This is the palm of a robot's gripper. Two pairs of links swing from it, driven by a nut on a central screw.

Datum: rear face, on the hand's roll axis.
- **Rear:** the neck has four M3 threads at ±20 across, ±5 up. The screw's 4 mm tail turns on the axis here.
- **Links:** 18.6 mm thick, on 4 mm pins at 23 ahead, ±23 across, and 13 ahead, ±38 across. They swing from 7° inward to 61° outward.
- **Front, 40 mm ahead:** a plate with a motor, 19 mm in diameter and 36 mm long, pointing back, 20.8 mm below the axis. M3 screws at ±9.8 across, 12.8 up and 31.4 down. The motor's lead leaves to the rear, 17 mm below the axis.
- **Top:** a camera on two M2.5 screws, 6 ahead, ±17 across.
- Up to 3 kN on an inner pin.

60 a year, used in rain and dirt.

The pins set the load, so I look at their bearing first. The body is 32 mm high with a 19 mm slot right across it. That leaves a 6.5 mm wall above and below each link, and 3,000 / (2 × 6.5 × 4) = 58 MPa under a pin. 7075-T6 carries that easily.

It is milled from one piece, because all four pin holes must pass both walls in line. They are reamed 0.02 mm under size so that the pins stay put and the links turn on them.

Seen from above, the body widens to 92 mm at the outer pins and narrows to 42 mm at the front, which saves weight. The links would clear a square front too, as they swing inside the slot. A 5 mm rear wall takes the neck's screws and steadies the screw's tail.

A block below, 27 mm wide, houses the motor in a 19.5 mm bore, 38 mm deep from the front. Only about 1.5 mm of metal is left between bore and slot, in a place that carries little.

CAD program (OpenSCAD, mm):

```openscad
// Gripper body. x runs ahead along the roll axis, y across and z up; the rear face lies at x = 112.

$fn = 96;
eps = 0.01;

CLEAR_M3 = 3.4;
TAP_DEPTH_M3 = 9;
PRESS = 0.02;
PALM_X = 112;
SLOT_X = 117;
PALM_END = 152;
PALM_HALF = 16;
SLOT_HALF = 9.5;
PALM_SCREWS = [for (y = [-20, 20], z = [-5, 5]) [y, z]];
CRANK_PIVOT = [135, 23];
GUIDE_OFFSET = [-10, 15];
JAW_MODULE = 0.8;
JAW_TEETH = 26;
JAW_MOTOR_Z = -JAW_MODULE * JAW_TEETH;
JAW_NOSE_SCREWS = [for (y = [-9.8, 9.8], z = [12.8, -31.4]) [y, z]];
HAND_CAMERA_SCREWS = [[118, -17], [118, 17]];

GUIDE_PIVOT = CRANK_PIVOT + GUIDE_OFFSET;
PIVOTS = [for (p = [CRANK_PIVOT, GUIDE_PIVOT], s = [1, -1]) [p[0], s * p[1]]];

// Stands an XY profile on the YZ plane, extruded along x.
module on_yz() {
    rotate([90, 0, 90]) children();
}

module chamfered_rectangle(wide, high, chamfer) {
    hull() {
        square([wide - 2 * chamfer, high], center = true);
        square([wide, high - 2 * chamfer], center = true);
    }
}

module holes(points, d, start, end) {
    for (p = points)
        translate([p[0], p[1], start]) cylinder(d = d, h = end - start);
}

// The side corners are rounded; the front and rear corners stay sharp.
module palm_outline() {
    rear = 28;
    front = 21;
    side = 46;
    hull() {
        offset(r = 4) offset(delta = -4)
            polygon([
                [PALM_X, rear], [120, side], [129, side], [PALM_END, front],
                [PALM_END, -front], [129, -side], [120, -side], [PALM_X, -rear]
            ]);
        polygon([
            [PALM_X, rear], [PALM_END, front],
            [PALM_END, -front], [PALM_X, -rear]
        ]);
    }
}

module body() {
    difference() {
        union() {
            translate([0, 0, -PALM_HALF])
                linear_extrude(2 * PALM_HALF) palm_outline();
            on_yz() translate([0, -23, PALM_X])
                linear_extrude(PALM_END - PALM_X) chamfered_rectangle(27, 24, 2);
        }

        translate([SLOT_X, -60, -SLOT_HALF])
            cube([PALM_END - SLOT_X + eps, 120, 2 * SLOT_HALF]);
        holes(PIVOTS, 4 - PRESS, -PALM_HALF - eps, PALM_HALF + eps);
        on_yz() {
            holes(PALM_SCREWS, CLEAR_M3, PALM_X - eps, SLOT_X + eps);
            holes([[0, 0]], 4 + 0.03, PALM_X - eps, SLOT_X + eps);
            holes([[0, JAW_MOTOR_Z]], 19.5, PALM_X + 2, PALM_END + eps);
            holes([[0, -17]], 4.5, PALM_X - eps, PALM_X + 2 + eps);
            // Blind threads
            holes(JAW_NOSE_SCREWS, 3, PALM_END - TAP_DEPTH_M3, PALM_END + eps);
        }
        holes(HAND_CAMERA_SCREWS, 2.5, SLOT_HALF - eps, PALM_HALF + eps);
    }
}

body();
```
